- The left of two supports in which a truck's tiller tilts. It stands on a steel disc, and another support faces it across the tiller.
- Datum: the tilt axis, 35 above the disc. Forward is toward the forks.
- The pivot is a 16 mm pin that must not turn or creep out, and must come out with hand tools.
- The tiller's arm is 50 deep, centred on the axis, and swings from upright to 70° back. A 12 mm cross pin, pressed into both supports 31 ahead and 21.7 up, ends the swing both ways.
- The support's inner face is 31 from the truck's centre. The disc's flat top is 152 in diameter, centred under the axis.
- Someone may shove the tiller's head with 300 N, 400 above the axis, against the stop.
- 300 a year.

A shove of 300 N at 400 mm puts 120 N m on the stop. The arm meets the cross pin 21.7 mm from the axis, so the pin takes 5.5 kN, half of it in this ear. In 20 mm plate that is 2,800 / (12 x 20) = 12 MPa of bearing pressure.

Thickness is set more by the pivot. An M6 set screw comes down from the top edge to lock the pin, and 20 mm leaves 7 mm of steel on either side of its thread.

The ear is laser-cut from S355, 82 mm long and 71 high, and welded to the disc along its foot. It reaches 46 mm forward but 36 back, because the stop pin lies ahead. At least 8 mm of plate surrounds that pin.

Both pin holes are reamed in line with the opposite support after welding: 16.2 mm for a slip fit, and 11.97 for a press fit.

The part in FreeCAD (millimetres):

```python
"""Tiller ear.

The origin is on the tilt axis, at the ear's outer face. The ear is drawn lying down: x points forward on the truck,
y up and z to the right, so FORE here is the truck's up.
"""

import math

import FreeCAD as App
import Part
from FreeCAD import Vector

UP = Vector(0, 0, 1)
FORE = Vector(0, 1, 0)


def tan(degrees):
    return math.tan(math.radians(degrees))


DISC_TOP = 937
TILLER_PIVOT_Z = 972
TILLER_TILT = 70
EAR_T = 20
ARM_SECTION = (60, 50, 3)
TILLER_STOP_D = 12
TILLER_STOP_Y = (ARM_SECTION[1] + TILLER_STOP_D) / 2
TILLER_STOP = Vector(TILLER_STOP_Y, TILLER_STOP_Y * tan(TILLER_TILT / 2), 0)  # one pin ends the swing both ways


def round_corner(shape, x, y, radius):
    """Round the upright edge at (x, y)."""
    middle = Vector(x, y, EAR_T / 2)
    edges = [e for e in shape.Edges if e.CenterOfMass.distanceToPoint(middle) < 0.001]
    return shape.makeFillet(radius, edges)


def boss(d, length, place=Vector(0, 0, 0), way=UP):
    return Part.makeCylinder(d / 2, length, place, way)


foot = DISC_TOP - TILLER_PIVOT_Z
ear = Part.makeBox(46 + 36, 36 - foot, EAR_T, Vector(-36, foot, 0))
ear = round_corner(ear, 46, 36, 12)
ear = round_corner(ear, -36, 36, 28)
ear = ear.cut(boss(16.2, EAR_T))
ear = ear.cut(boss(TILLER_STOP_D - 0.03, EAR_T, TILLER_STOP))
ear = ear.cut(boss(6, 36, Vector(0, 0, EAR_T / 2), FORE))

result = ear
Part.show(result)
```
